This part carries the fixed half of an optical encoder on the rear deck of a servo motor. Heights are from the deck, radii from the shaft's axis.

- Deck: 24 mm bore, two M2.5 threads at radius 23, at 90° and 270°.
- A 12 mm hub turns through the middle; its 18 mm flange starts at height 3.5.
- Code disc: 33 mm, underside at 5.0. The sensor's face must be 1.3 below it, within 0.3.
- The sensor is 0.9 high on a 0.8 mm board, which lies at 180°. The board's tongue is 10 mm wide and ends at radius 9.5. Its header's pins, in a row across the board 21.8 from the axis, stick out 0.8 below it.
- A dust ring of 34.6 mm bore is to be centred here.
- The ring and a circuit board are held by two 2.2 mm tapping screws at radius 22.3, at 135° and 315°, with the ring's ears at height 9. The screws reach down to 2.6.
- The fastened encoder must be adjustable by 2° either way about the axis.
- Housing at 90 °C; room 53 mm in diameter, with eight ribs that reach in to radius 25.6 and down to the deck, at 22.5° and every 45° from there. 50,000 a year.

The plate's thickness sets the optical gap: 5.0 less 1.3, 0.9 and 0.8 leaves 2.0 mm. It has to hold that at 90 °C, so I mould it in PPS with 40% glass, which creeps little and takes up hardly any water.

A collar of 23.8 mm drops 1.5 mm into the deck's bore and is the pivot for adjustment. The screw slots are 2.8 mm wide with 1.6 between centres. That gives an M2.5 screw 0.95 mm each way at radius 23, or 2.4°. The 13 mm bore leaves 0.5 mm round the hub.

Two 5 mm posts rise 7 mm to the ears. Their 1.8 mm holes for the tapping screws stop 1.5 mm above the deck.

Three fences, 0.8 mm high, locate the sensor board with 0.1 mm of play and stay below the hub's flange. A 34.4 mm rim, 1.2 high, centres the dust ring and is open at 180° for the board. Posts, fences and rim rise from one side of the plate and the collar from the other, so the mould needs no slide.

The model, in CadQuery:

```python
"""Encoder base. The part is drawn with the deck at z = 0; the constants Z_DECK, Z_POST and Z_BASE_TOP count from the motor's flange face."""

from math import cos, radians, sin, sqrt
import cadquery as cq

LEAD_IN = 0.4
Z_DECK = 98
DECK_BORE = 24
BASE_D, BASE_T, BASE_BORE, BASE_SCREW_R = 41, 2, 13, 23
POST_R, POST_D, POST_ANGLES, Z_POST = 22.3, 5, (135, 315), 107
HOLDER_ID = 34.6
DETECTOR_T, DETECTOR_X, DETECTOR_W = 0.8, (-24, -17.8, -9.5), (13, 10)
Z_BASE_TOP = Z_DECK + BASE_T


def polar(r, angle):
    return r * cos(radians(angle)), r * sin(radians(angle))


def section(points):
    """A half section (radius, z), revolved about the axis."""
    return cq.Workplane("XZ").polyline(points).close().revolve(360, (0, 0, 0), (0, 1, 0))


ears = (
    cq.Workplane("XY")
    .pushPoints([(0, BASE_SCREW_R - 1), (0, 1 - BASE_SCREW_R)])
    .rect(9, 7.6)
    .extrude(BASE_T)
    .edges("|Z")
    .fillet(3)
)
lugs = (
    cq.Workplane("XY")
    .polarArray(POST_R - 2, POST_ANGLES[0], 360, len(POST_ANGLES))
    .slot2D(4 + POST_D + 0.6, POST_D + 0.6)
    .extrude(BASE_T)
)
part = (
    cq.Workplane("XY")
    .circle(BASE_D / 2)
    .circle(BASE_BORE / 2)
    .extrude(BASE_T)
    .union(ears)
    .union(lugs)
    .pushPoints([(0, BASE_SCREW_R), (0, -BASE_SCREW_R)])  # slots, to turn the live encoder 2.4 degrees either way
    .slot2D(1.6 + 2.8, 2.8)
    .cutBlind(BASE_T)
)

pilot = DECK_BORE / 2 - 0.1
part = part.union(
    section([(pilot - 1.5, 0), (pilot - 1.4, -1.5), (pilot - LEAD_IN, -1.5), (pilot, LEAD_IN - 1.5), (pilot, 0)])
)

posts = [polar(POST_R, a) for a in POST_ANGLES]
part = part.union(
    cq.Workplane("XY", origin=(0, 0, BASE_T))
    .pushPoints(posts)
    .circle(POST_D / 2)
    .extrude(Z_POST - Z_BASE_TOP, taper=1)
)
part = part.cut(
    cq.Workplane("XY", origin=(0, 0, Z_POST - Z_DECK))
    .pushPoints(posts)
    .circle(0.9)
    .extrude(-(Z_POST - Z_BASE_TOP + 0.5))
)

# fences that locate the detector board
fences = (
    cq.Workplane("XY", origin=(0, 0, BASE_T))
    .pushPoints([(DETECTOR_X[2] - 2.5, s * (DETECTOR_W[1] / 2 + 0.85)) for s in (1, -1)])
    .rect(4, 1.5)
    .pushPoints([(DETECTOR_X[2] + 0.85, 0)])
    .rect(1.5, 5)
    .extrude(DETECTOR_T, taper=3)
)
part = part.union(fences)

# rim that centres the holder, open for the detector board
rim_outer, rim_inner = HOLDER_ID / 2 - 0.1, HOLDER_ID / 2 - 1.3
half_gap = 20 / 2
x_outer, x_inner = -sqrt(rim_outer**2 - half_gap**2), -sqrt(rim_inner**2 - half_gap**2)
rim = (
    cq.Workplane("XY", origin=(0, 0, BASE_T))
    .moveTo(x_outer, -half_gap)
    .threePointArc((rim_outer, 0), (x_outer, half_gap))
    .lineTo(x_inner, half_gap)
    .threePointArc((rim_inner, 0), (x_inner, -half_gap))
    .close()
    .extrude(1.2, taper=5)
)
part = part.union(rim)

result = part
```
